- Job: floor between a rice trough and the electrics below it in a rice ball machine; it also carries the trough's rear and a heating pad of 160 x 90 mm.
- Datum: x from the middle, y rearward from the tower's front, z up from the bench.
- Trough: its outer floor lies 57 mm from two cross axes at y 86, z 361 and y 181.4, z 411.7, with flats at 28° and 62°. Its flange rests at z 443, behind y 264.
- Side walls: 208.2 mm apart inside as far back as y 268. Behind that, tabs with tops at z 441.8 reach from x 88 to 106 each side, y 273 to 291.
- Front support: a ledge at z 275, y 71 to 100.
- Rear panel: outer face y 298, top z 440.
- An 18 mm threaded sensor stands at x 40, y 276.5.
- Fixings: M4 nuts in the ledge at x ±75, y 86, in the tabs at x ±95, y 282, and in two wall brackets at x ±95, z 290, whose front faces stand at y 101.2.
- Earth: an M4 stud at x 77, y 284, as the pad runs on 100 V.
- Load: about 100 N, shared with two front supports.
- Vinegar spills; pad at 65 °C.
- 1,500 a year.

One bent sheet can be floor, support and heating plate together, so there is no joint under the trough's sloping floor for spills to find. I choose 304 stainless steel, 1.21 mm thick, laser-cut and bent five times. It stands vinegar and needs no special die.

The two sloping flats follow the trough at 58 mm from the axes, which leaves 1 mm of air under its floor. The 28° flat is about 140 mm long and takes the 90 mm pad underneath. In front, a riser drops at y 100 to a foot that lies on the ledge.

As far back as y 268.5 the sheet is 207.6 mm wide, 0.3 clear of each wall. Behind that it widens to 211.4 and lies on the tabs. The rear edge turns down in a lip to z 436, 0.3 mm outside the panel and 4 mm below its top, so water runs down outside. The sensor gets an 18.5 mm hole. Left open, the 0.3 mm gaps at the walls and the play round the sensor let vinegar down to the electrics. So I have both side edges caulked to the walls, round the walls' rear ends and on to the tabs, and the sensor's head bedded on the sheet, all in food-grade silicone, which stands vinegar and 65 °C. It is wiped flush where the trough's flange rests, and cures before the machine is used. Whoever takes the sheet out must cut the silicone and caulk afresh.

The part in build123d (millimetres):

```python
"""Shelf."""

from math import acos, cos, degrees, hypot, radians, sin, tan
from build123d import *

PLATE, PLATE_BEND = 1.9, 2  # frame sheet and its inner bend radius
PANEL, PANEL_BEND = 1.21, 1.5  # panel sheet
CLEAR = {3: 3.4, 4: 4.5, 5: 5.5}
SIDES = (-1, 1)
TOWER_DEPTH = 298
BAY_HALF = 106
WALL_X = BAY_HALF - PLATE
BULKHEAD_Y = 60
LEDGE_Z = 275
RISER_Y = 100
SHELF_TOP = 443
BRACKET_SCREW_X = 95
BRACKETS = [(BULKHEAD_Y, PLATE, 133), (RISER_Y, PANEL, 290)]  # behind bulkhead and riser: the sheet's face and thickness, and the screw's height
DRIP_LIP = 7
FRAME_STEP = 268
LEDGE_SCREWS = [(s * 75, 86) for s in SIDES]
TOP_SCREWS = [(s * 95, 282) for s in SIDES]
LID_SENSOR = (40, 276.5)
LID_SENSOR_D = 18
LID_SENSOR_HOLE = LID_SENSOR_D + 0.5
MODULE = 1.5
Z_FRONT_JOINT, Z_MIDDLE, Z_REAR_JOINT = 48, 35, 32  # teeth of the stirrers' gears, which don't shape the shelf
STIR_SLOPE, STIR_STEEP, STIR_SPAN, FRONT_STIRRER = 28, 62, 108, (86, 361)
FRONT_MESH, REAR_MESH = (MODULE * (count + Z_MIDDLE) / 2 for count in (Z_FRONT_JOINT, Z_REAR_JOINT))
MIDDLE_ANGLE = STIR_SLOPE + degrees(acos((FRONT_MESH ** 2 + STIR_SPAN ** 2 - REAR_MESH ** 2) / (2 * FRONT_MESH * STIR_SPAN)))
MIDDLE_GEAR, REAR_STIRRER = ((FRONT_STIRRER[0] + d * cos(radians(a)), FRONT_STIRRER[1] + d * sin(radians(a))) for d, a in ((FRONT_MESH, MIDDLE_ANGLE), (STIR_SPAN, STIR_SLOPE)))
SHELF_R = 58
SHELF_STUD = (77, 284)


def level(z):
    return Plane.XY.offset(z)


def facing(y):
    """x and z, seen from the front."""
    return Plane.XZ.offset(-y)


def sideways(x):
    """y and z, seen from the right."""
    return Plane.YZ.offset(x)


def polar(r, angle, about=(0, 0)):
    return about[0] + r * cos(radians(angle)), about[1] + r * sin(radians(angle))


def outline(corners, plane=Plane.XY):
    """A closed outline through corners (u, v) or (u, v, radius)."""
    if sum(a[0] * b[1] - b[0] * a[1] for a, b in zip(corners, corners[1:] + corners[:1])) < 0:
        corners = corners[::-1]
    face = Face(Wire.make_polygon([c[:2] for c in corners]))
    for radius in {c[2] for c in corners if len(c) == 3}:
        face = face.fillet_2d(radius, [v for v in face.vertices() if any(c[2:] == (radius,) and hypot(v.X - c[0], v.Y - c[1]) < 1e-4 for c in corners)])
    return face.moved(plane.location)


def shifted(line, by, closed=False):
    """The corners of a line, moved to its left."""
    points = [Vector(*p[:2]) for p in line]
    lefts = [Vector(0, 0, 1).cross(b - a).normalized() for a, b in zip(points, points[1:] + points[:1])]
    before, after = ([lefts[-1], *lefts[:-1]], lefts) if closed else ([lefts[0], *lefts[:-1]], [*lefts[:-1], lefts[-2]])
    return [tuple(p + (m + n) * (by / (1 + m.dot(n))))[:2] for p, m, n in zip(points, before, after)]


def strip(line, thickness, plane):
    """The section of a bent sheet: one face runs along the line, and the metal lies to its left."""
    bend = PLATE_BEND if thickness == PLATE else PANEL_BEND
    near, far = list(line), shifted(line, thickness)
    for k, (a, b, c) in enumerate(zip(line, line[1:], line[2:]), 1):
        left_turn = (b[0] - a[0]) * (c[1] - b[1]) > (b[1] - a[1]) * (c[0] - b[0])
        near[k], far[k] = (*near[k], bend + thickness * left_turn), (*far[k], bend + thickness * (not left_turn))
    return outline(near + far[::-1], plane)


def window(u0, u1, v0, v1, plane, radius=0):
    return outline([(*c, radius) if radius else c for c in ((u0, v0), (u1, v0), (u1, v1), (u0, v1))], plane)


def rounds(spots, d, plane):
    with BuildSketch(plane) as shape, Locations(*spots):
        Circle(d / 2)
    return shape.sketch


def pierce(sketch, reach):
    """Cuts the sketch through, so far to each side of its plane."""
    extrude(sketch, amount=reach, both=True, mode=Mode.SUBTRACT)


def block(x0, x1, y0, y1, z0, z1, mode=Mode.ADD):
    extrude(window(x0, x1, y0, y1, level(z0)), amount=z1 - z0, mode=mode)


def bracket_screws(z):
    return [(s * BRACKET_SCREW_X, z) for s in SIDES]


def trough_line(r, top):
    """The floor that lies r from both stirrers: its corners under the front and the rear one, and where it reaches the height top."""
    front = polar(r / cos(radians(STIR_SLOPE / 2)), STIR_SLOPE / 2 - 90, FRONT_STIRRER)
    rear = polar(r / cos(radians((STIR_STEEP - STIR_SLOPE) / 2)), (STIR_STEEP + STIR_SLOPE) / 2 - 90, REAR_STIRRER)
    return front, rear, (rear[0] + (top - rear[1]) / tan(radians(STIR_STEEP)), top)


SHELF_LINE = trough_line(SHELF_R, SHELF_TOP)
RISER_TOP = (RISER_Y, SHELF_LINE[0][1] + (RISER_Y - SHELF_LINE[0][0]) * tan(radians(STIR_SLOPE)))

# Its side edges are caulked to the walls and tabs, and the sensor's head is bedded on it, in food-grade silicone
with BuildPart() as shelf:
    lip = [(TOWER_DEPTH + PANEL + 0.3, z) for z in (SHELF_TOP - DRIP_LIP, SHELF_TOP)]
    line = [*lip, SHELF_LINE[2], SHELF_LINE[1], RISER_TOP, (RISER_Y, LEDGE_Z + PANEL), (78, LEDGE_Z + PANEL)]
    extrude(strip(line, PANEL, sideways(0)), amount=BAY_HALF - 0.3, both=True)
    for s in SIDES:
        block(s * (WALL_X - 0.3), s * BAY_HALF, 0, FRAME_STEP + 0.5, LEDGE_Z - 1, SHELF_TOP + 1, Mode.SUBTRACT)
    pierce(rounds(bracket_screws(BRACKETS[1][2]), CLEAR[4], facing(RISER_Y)), 3)
    pierce(rounds(LEDGE_SCREWS, CLEAR[4], level(LEDGE_Z)), 3)
    pierce(rounds(TOP_SCREWS, CLEAR[4], level(SHELF_TOP)), 3)
    pierce(rounds([LID_SENSOR], LID_SENSOR_HOLE, level(SHELF_TOP)), 3)
    pierce(rounds([SHELF_STUD], 4, level(SHELF_TOP)), 3)

result = shelf.part
```
